A foot pedal works floor locks on two chassis legs, and the shaft between them must change length as the legs swing apart. Design its sliding half. One end is pinned in a universal joint with a 16 mm bore 17 mm deep, whose 6 mm cross pin sits 8 mm inside the joint's face. The other end slides in a sleeve 30 mm long, with a hexagonal bore of 16.2 mm across flats, backed by a tube of 19 mm bore. The sleeve's mouth is 99 mm from the joint's face with the legs parallel, and about 57 mm nearer with them spread. A 1,350 N step on the pedal, 95 mm from its axis, sends half its torque this way: 64 N m. We build 800 machines a year.

The shaft must carry torque and slide at the same time. Drawn hexagon bar of 16 mm across flats does both as it comes, with 0.2 mm of play in the sleeve, so no spline has to be cut. Free-cutting steel suits the lathe work at the other end.

The hexagon is 160 mm long. With the legs parallel, its tip stands about 31 mm past the sleeve, so the full 30 mm stays engaged. When the legs spread, the tip moves on into the tube. The bar measures 18.5 mm over its corners and passes the 19 mm bore.

The joint's end is turned to 15.95 mm over 17 mm and cross-drilled 6 mm. This is the weakest section. Less the hole, its torsional modulus is about 797 - 254 = 543 mm³, which gives 118 MPa at 64 N m. The shaft is zinc-plated.

CAD program (CadQuery, mm):

```python
"""Hex shaft."""

import math

import cadquery as cq

LEAD_IN = 0.5  # chamfer of shaft ends, bores and seats
RUN = 0.05  # what a running shaft is under its bore

SPINDLE_BUSH = (16, 18, 12, 24, 1)
CARDAN_HALF = 34
CARDAN_BORE = 17
CARDAN_PIN = 26
CROSS_PIN_D = 6  # pedal, shaft, pins and stops bear 1350 N on the tread, as IEC 60601-1 asks
SPINDLE_D = SPINDLE_BUSH[0] - RUN
HEX_AF = 16
HEX_LENGTH = 160

spindle_r = SPINDLE_D / 2
hex_r = 18.6 / 2  # just over the corners of the hexagon, so that only its ends are turned
start = 0.5 - CARDAN_BORE
shoulder = start + CARDAN_BORE
end = shoulder + HEX_LENGTH

# The turned outline as (radius, z), with chamfered outer corners
turned = (
    cq.Workplane("XZ")
    .polyline(
        [
            (0, start),
            (spindle_r - LEAD_IN, start),
            (spindle_r, start + LEAD_IN),
            (spindle_r, shoulder),
            (hex_r - LEAD_IN, shoulder),
            (hex_r, shoulder + LEAD_IN),
            (hex_r, end - LEAD_IN),
            (hex_r - LEAD_IN, end),
            (0, end),
        ]
    )
    .close()
    .revolve(360, (0, 0, 0), (0, 1, 0))
)

# The hole of the cross pin, through the round end
pin_hole = (
    cq.Workplane("XZ", origin=(0, 0, CARDAN_PIN - CARDAN_HALF))
    .circle(CROSS_PIN_D / 2)
    .extrude(SPINDLE_BUSH[0], both=True)
)

shaft = (
    cq.Workplane("XY")
    .workplane(offset=-CARDAN_BORE)
    .polygon(6, HEX_AF / math.cos(math.radians(30)))
    .extrude(HEX_LENGTH + 2 * CARDAN_BORE)
    .intersect(turned)
    .cut(pin_hole)
)

result = shaft
```
